Each jaw of this pneumatic gripper slides 4 mm outward and carries the customer's finger. Dimensions are for the jaw shut, from the gripper's centre plane and the front of its fixed plate.

- Guides: two brass bushes, 8.03 mm shank 13.5 mm long, pressed in from outside, 24 mm apart and 8 mm ahead of the plate.
- Stop: a fixed tongue, 6 mm from the plane, reaching 13.5 mm ahead.
- Drive: a 3.97 mm pin with a roller, 10 mm from the plane and 17 mm ahead, held on both sides of a 10 mm thick cam. The cam reaches 17.2 mm from the plane and sweeps from 9 to 27.4 mm ahead. The roller's collar needs 0.7 mm above it.
- Finger: groove 11 × 1.5 mm on the outer side; two M4 threads 24 mm apart, 25 mm ahead and 6 mm behind the tip.

The load is up to 440 N, 20 mm beyond the tip, when one finger grips alone. Keep the height under 40 mm. The jaw rides on a moving arm. 1,000 a year.

The jaw moves with every stroke and rides on an arm, so it is aluminium: 6061-T6 flat bar, milled and anodised. The steel pin and brass bushes take the wear. Both bush seats and the gripping face are cut in one set-up, so the face is square to the travel.

The block is 15 × 36 × 30.5 mm and starts 0.5 mm ahead of the plate. Its gripping face is 5 mm from the centre plane, and a 1 mm relief beside the tongue makes the stop at 6 mm.

A pocket 12 mm high, 21 mm long and 12.5 mm deep takes the cam. It leaves 1 mm on each side of it, enough for the roller's collar, and 2 mm walls to the bush bores. Its mouth is funnelled at 30°, to slide over cam and roller at assembly.

The pin's 4 mm bore runs through the full 36 mm, so 12 mm of jaw supports it above the pocket and 12 mm below. The M4 finger threads are 8 mm deep.

The model, in FreeCAD:

```python
"""Jaw. Origin: in the plane of the gripping face, at the middle of the rear end; +X is outward."""

import FreeCAD as App
import Part
from FreeCAD import Vector
from math import cos, radians, sin, tan

EDGE = 0.3  # broken edges and small lead-ins
FINE_EDGE = 0.2  # mouths of threads, and edges beside a seal
LEAD = 0.5  # lead-in of rods and bushes
DRILL_POINT = 140
M3, M4, M5 = 3, 4, 5
PITCH = {M3: 0.5, M4: 0.7, M5: 0.8}
TAP_LEAD, RUN_OUT = 2, 1.5  # pitches that a tap goes past the full thread, and its drill past the tap
TONGUE_W = 12
GUIDE_PITCH = 24
GUIDE_AHEAD = 8  # from the plate
BUSH_D = 8
JAW_W, JAW_T, JAW_L = 15, 36, 30.5
JAW_GAP = 0.5  # to the plate
TIP_GAP = 10
RELIEF_L, RELIEF_BEVEL = 13.5, 0.5
GROOVE_W, OUTER_GROOVE, INNER_GROOVE = 11, 1.5, 0.5  # the outer groove locates the finger
POCKET_Z, POCKET_W, POCKET_L, POCKET_DEPTH, POCKET_R = 17.5, 12, 21, 12.5, 2.7  # for the cam's wing
POCKET_LEAD, POCKET_LEAD_ANGLE = 1.5, 30  # funnel for wing and roller
FINGER_Z, FINGER_PITCH, FINGER_DEPTH = 24.5, 24, 8  # two M4 for each finger
PIN_D = 4
PIN_PITCH = 20
PIN_BEHIND_TIP = 14
RELIEF = (TONGUE_W - TIP_GAP) / 2
JAW_GUIDE_Z = GUIDE_AHEAD - JAW_GAP
JAW_PIN_X, JAW_PIN_Z = (PIN_PITCH - TIP_GAP) / 2, JAW_L - PIN_BEHIND_TIP


def point_length(d):
    """Height of a drill's cone."""
    return d / 2 / tan(radians(DRILL_POINT / 2))


def tap_depth(thread, depth):
    """How deep the tap's tip goes to leave that depth of full thread."""
    return depth + TAP_LEAD * PITCH[thread]


def tap_drill(thread, depth):
    """Diameter and full depth of the drill for a blind thread."""
    return thread - PITCH[thread], tap_depth(thread, depth) + RUN_OUT * PITCH[thread]


def bored(mouth, normal, d, depth, edge=0):
    """Tools for a flat-bottomed or through hole, with a chamfered mouth that looks along normal."""
    tools = [Part.makeCylinder(d / 2, depth, mouth, normal * -1)]
    if edge:
        tools.append(Part.makeCone(d / 2 + edge, d / 2, edge, mouth, normal * -1))
    return tools


def drilled(mouth, normal, d, depth):
    """Tools for a blind hole that ends in the drill's point."""
    point = Part.makeCone(d / 2, 0, point_length(d), mouth - normal * depth, normal * -1)
    return bored(mouth, normal, d, depth) + [point]


def tapped(mouth, normal, thread, depth):
    """Tools for a blind tapped hole."""
    return (bored(mouth, normal, thread, tap_depth(thread, depth), FINE_EDGE)
            + drilled(mouth, normal, *tap_drill(thread, depth)))


def pocket_outline(x, width, length, radius):
    """Rounded rectangle around the pocket's axis, in the plane at x."""
    y, z = width / 2 - radius, length / 2 - radius
    arcs = []
    for start, cy, cz in ((0, y, z), (90, -y, z), (180, -y, -z), (270, y, -z)):
        angles = [radians(start + a) for a in (0, 45, 90)]
        arcs.append([Vector(x, cy + radius * cos(a), POCKET_Z + cz + radius * sin(a)) for a in angles])
    edges = []
    for i, arc in enumerate(arcs):
        edges.append(Part.Arc(*arc).toShape())
        edges.append(Part.LineSegment(arc[2], arcs[(i + 1) % 4][0]).toShape())
    return Part.Wire(edges)


jaw = Part.makeBox(JAW_W, JAW_T, JAW_L, Vector(0, -JAW_T / 2, 0))
jaw = jaw.makeChamfer(EDGE, [e for e in jaw.Edges if e.BoundBox.XLength > JAW_W / 2])
jaw = jaw.makeChamfer(EDGE, [e for e in jaw.Edges if e.BoundBox.XLength < JAW_W / 2])

# relief beside the tongue
jaw = jaw.cut(Part.makeBox(RELIEF, JAW_T, RELIEF_L, Vector(0, -JAW_T / 2, 0)))

# bevel on its shoulder
bevel = Part.makePolygon([
    Vector(RELIEF_BEVEL, -JAW_T / 2, RELIEF_L),
    Vector(0, -JAW_T / 2, RELIEF_L + RELIEF_BEVEL),
    Vector(-RELIEF_BEVEL, -JAW_T / 2, RELIEF_L),
    Vector(0, -JAW_T / 2, RELIEF_L - RELIEF_BEVEL),
    Vector(RELIEF_BEVEL, -JAW_T / 2, RELIEF_L),
])
jaw = jaw.cut(Part.Face(bevel).extrude(Vector(0, JAW_T, 0)))

for x, depth in ((0, INNER_GROOVE), (JAW_W - OUTER_GROOVE, OUTER_GROOVE)):
    jaw = jaw.cut(Part.makeBox(depth, GROOVE_W, JAW_L, Vector(x, -GROOVE_W / 2, 0)))

pocket = Part.Face(pocket_outline(0, POCKET_W, POCKET_L, POCKET_R))
jaw = jaw.cut(pocket.extrude(Vector(POCKET_DEPTH, 0, 0)))
flare = POCKET_LEAD * tan(radians(POCKET_LEAD_ANGLE))
funnel = Part.makeLoft([
    pocket_outline(0, POCKET_W + 2 * flare, POCKET_L + 2 * flare, POCKET_R + flare),
    pocket_outline(2 * POCKET_LEAD, POCKET_W - 2 * flare, POCKET_L - 2 * flare, POCKET_R - flare),
], True, True)
jaw = jaw.cut(funnel)

holes = []
for side in (-1, 1):
    holes += bored(Vector(JAW_W, side * GUIDE_PITCH / 2, JAW_GUIDE_Z), Vector(1, 0, 0), BUSH_D, JAW_W, LEAD)
    holes += tapped(Vector(JAW_W, side * FINGER_PITCH / 2, FINGER_Z), Vector(1, 0, 0), M4, FINGER_DEPTH)
holes += bored(Vector(JAW_PIN_X, JAW_T / 2, JAW_PIN_Z), Vector(0, 1, 0), PIN_D, JAW_T, EDGE)
for hole in holes:
    jaw = jaw.cut(hole)

result = jaw.removeSplitter()
Part.show(result)
```
